One flat rim closes the propeller guard at front or rear, above or below; the same part should serve all four places.

- Datum: drone centre, y toward the rim's outer side.
- Two 330 mm propellers on (±180, 180) need free air.
- M3 guard posts: (±41, 286), (±41, 355), (±171.5, 355), (±188.5, 355), (±303.7, 303.7), (±355, 188.5).
- Body plate: M3 at (±10.5, 143).
- Side rims begin at y = 180.
- Wall, 2 mm thick, inner face at y = 350, with 14 mm tabs at x = ±24 and ±143. Struts 6 mm thick at x = ±180 and, on the seams with the side rims, at y = 180. In the rim's plane they reach out to y = 353 and x = ±353.
- Quick-release base: 6 mm and 1/4 inch screws at (0, 306) and (0, 286).
- Pilot camera: M3 at (0, 333.5) and (0, 342.5). Video unit: M2 on a 25.5 mm square about (0, 286).
- Wiring: the satellite receiver's 2 mm lead passes through the spine at (0, 199). A 4.3 mm cable sleeve lies along the spine at x = 0 and is held at y = 240 by a cable tie, 2.5 mm wide and 1 mm thick.
- Carrying the drone, with a jerk, puts about 21 N upright and 28 N sideways on the rim at each post at (±355, 188.5).
- 160 a year.

Everything here lies in one plane, so I rout it from 3 mm phenolic laminate. Two openings of 167.5 mm radius leave the propellers' air free. Round them runs a rim only 7 mm wide, which swells to 4.5 mm radius bosses at the posts. Those bosses stand out furthest and take the knocks.

A spine runs in from the middle to y = 138 and overlaps the body plate. It also carries the quick release, the pilot camera's mount and the video unit. Between spine and rim I cut two windows, leaving curved braces 7.5 mm wide that follow the propeller openings.

All holes are in every copy. Some stay empty in any one place, but the shop keeps one program and one spare. The seam stops 0.1 mm short of y = 180, so that it doesn't fight the side rim. Wall and strut slots leave 0.1 mm on each face of the sheet they hold.

The part in build123d (millimetres):

```python
"""End rim. Front or rear rim with its two corners, spine and curved braces."""

import functools
import math
from build123d import *

ROTOR = 180  # rotor axes, in x and y
OPEN_R = 167.5  # opening round each rotor, in rims and body plates
POST_R = 175  # posts from the rotor axis
GUARD = ROTOR + POST_R
PLATE = 3
PLAY = 0.1  # each side of a tenon or tab
RELIEF = 1.1  # radius in a mortise's corners
M2_HOLE = 2.2
M3_HOLE = 3.2
M6_HOLE = 6.5
RIM_R = 174.5  # outer edge of a rim, from the rotor axis
BOSS_R = 4.5  # rim round a post
MID_POST = 41  # posts beside each window
PAIR = 8.5  # posts on both sides of a strut
SPINE_POST = (41, 286)
SPINE_END = 138
SPINE_SLOT = (6, 190, 232)  # width, from, to
BRACE_R = 175  # outer edge of the curved brace
SPINE_SIDE = 49
WALL_T = 2
WALL_IN = 350
WALL_TABS, TAB_W = (-143, -24, 24, 143), 14
WING_POST = (143, 10.5)
STRUT_T = 6
STRUT_NOTCH = 173
RELEASE_Y, RELEASE_SCREWS = 300, (6, -14)  # quick release's middle; its screws, outward from there
EYE_Y = 338
CRADLE_SCREWS = (-4.5, 4.5)
VIDEO_Y = 286
VIDEO_BOLTS = 25.5
LOOM_D = 4.3
SPINE_TIE_Y = 240
TIE_T = 1


def four(x, y):
    return [(x, y), (-x, y), (-x, -y), (x, -y)]


def outline(points):
    """A face inside straight lines through (x, y) or (x, y, radius of that corner)."""
    corners = []
    for before, here, after in zip(points[-1:] + points[:-1], points, points[1:] + points[:1]):
        p, r = Vector(*here[:2]), here[2] if len(here) > 2 else 0
        a, b = (Vector(*before[:2]) - p).normalized(), (Vector(*after[:2]) - p).normalized()
        half = math.radians(a.get_angle(b)) / 2
        reach = r / math.tan(half)
        corners.append((p + a * reach, p + (a + b).normalized() * (r / math.sin(half) - r) if r else None, p + b * reach))
    edges = []
    for (start, middle, end), following in zip(corners, corners[1:] + corners[:1]):
        if middle is not None:
            edges.append(Edge.make_three_point_arc(start, middle, end))
        if (following[0] - end).length > 1e-6:
            edges.append(Edge.make_line(end, following[0]))
    face = Face(Wire(edges))
    return face if face.normal_at().Z > 0 else -face


def mirrored_x(points):
    return points + [(-p[0], *p[1:]) for p in reversed(points)]


def nearest(sketch, points):
    corners = sketch.vertices()
    return [min(corners, key=lambda v: math.dist((v.X, v.Y), p)) for p in points]


@functools.cache
def mortise(length, width):
    with BuildSketch() as hole:
        Rectangle(length + 2 * PLAY, width + 2 * PLAY)
        with GridLocations(length - RELIEF, width - RELIEF, 2, 2):
            Circle(RELIEF)
    return hole.sketch


def quarter_turns(points):
    return [p for x, y in points for p in ((x, y), (-y, x), (-x, -y), (y, -x))]


CORNER_POST = ROTOR + POST_R / math.sqrt(2)
MID_POSTS = quarter_turns([(GUARD, MID_POST), (GUARD, -MID_POST)])
PAIR_POSTS = quarter_turns([(GUARD, side * ROTOR + step) for side in (1, -1) for step in (PAIR, -PAIR)])
GUARD_POSTS = MID_POSTS + PAIR_POSTS + four(CORNER_POST, CORNER_POST) + four(*SPINE_POST)
SPINE_POSTS = four(WING_POST[1], WING_POST[0])
LOOM_TIE_X = (LOOM_D + TIE_T) / 2


@functools.cache
def rim_plan():
    """The whole guard in plan, before it is parted into end and side rims."""
    edge = ROTOR + RIM_R
    with BuildSketch() as plan:
        RectangleRounded(2 * edge, 2 * edge, RIM_R)
        with Locations(MID_POSTS + four(CORNER_POST, CORNER_POST)):
            Circle(BOSS_R)
        with Locations(four(ROTOR, GUARD)):
            SlotCenterToCenter(2 * PAIR, 2 * BOSS_R)
        with Locations(four(GUARD, ROTOR)):
            SlotCenterToCenter(2 * PAIR, 2 * BOSS_R, rotation=90)
        fillet(nearest(plan, quarter_turns([(edge, side * MID_POST + step) for side in (1, -1) for step in (BOSS_R, -BOSS_R)])), 25)
        flank = PAIR + BOSS_R
        fillet(nearest(plan, quarter_turns([(edge, side * ROTOR + step) for side in (1, -1) for step in (flank, -flank)])), 10)
        fillet(nearest(plan, four(CORNER_POST + 3, CORNER_POST - 3) + four(CORNER_POST - 3, CORNER_POST + 3)), 12)
        with Locations(four(ROTOR, ROTOR)):
            Circle(OPEN_R, mode=Mode.SUBTRACT)
        with Locations(GUARD_POSTS + SPINE_POSTS):
            Circle(M3_HOLE / 2, mode=Mode.SUBTRACT)
        for turn in (0, 90, 180, 270):
            with Locations([Rot(0, 0, turn) * Pos(x, WALL_IN + WALL_T / 2) for x in WALL_TABS]):
                SlotCenterToCenter(TAB_W + 2 * PLAY, WALL_T + 2 * PLAY, mode=Mode.SUBTRACT)
            with Locations([Rot(0, 0, turn) * Pos(side * ROTOR, ROTOR + STRUT_NOTCH - 5) for side in (1, -1)]):
                add(mortise(STRUT_T, 10), mode=Mode.SUBTRACT)
    return plan.sketch


@functools.cache
def brace_window():
    inner = ROTOR + OPEN_R
    with BuildSketch() as window:
        add(outline([(SPINE_SIDE, ROTOR), (ROTOR, ROTOR), (ROTOR, inner), (SPINE_SIDE, inner, 27)]))
        with Locations((ROTOR, ROTOR)):
            Circle(BRACE_R, mode=Mode.SUBTRACT)
        fillet(nearest(window, [(SPINE_SIDE, ROTOR), (ROTOR, inner)]), RELIEF)
    return window.sketch


far, seam = GUARD + 10, ROTOR + PLAY
with BuildPart() as rim:
    with BuildSketch() as plan:
        add(rim_plan())
        add(outline(mirrored_x([(far, far), (far, seam), (ROTOR, seam), (ROTOR, SPINE_END)])), mode=Mode.INTERSECT)
        fillet(nearest(plan, [(18, SPINE_END), (-18, SPINE_END)]), 4)
        add([brace_window(), brace_window().mirror(Plane.YZ)], mode=Mode.SUBTRACT)
        SlotCenterPoint((0, sum(SPINE_SLOT[1:]) / 2), (0, SPINE_SLOT[1] + SPINE_SLOT[0] / 2), SPINE_SLOT[0], mode=Mode.SUBTRACT)
        with Locations([(0, RELEASE_Y + y) for y in RELEASE_SCREWS]):
            Circle(M6_HOLE / 2, mode=Mode.SUBTRACT)
        with Locations([(0, EYE_Y + y) for y in CRADLE_SCREWS] + four(LOOM_TIE_X, SPINE_TIE_Y)[:2]):
            Circle(M3_HOLE / 2, mode=Mode.SUBTRACT)
        with Locations([(x, VIDEO_Y + y) for x, y in four(VIDEO_BOLTS / 2, VIDEO_BOLTS / 2)]):
            Circle(M2_HOLE / 2, mode=Mode.SUBTRACT)
    extrude(amount=PLATE)

result = rim.part
```
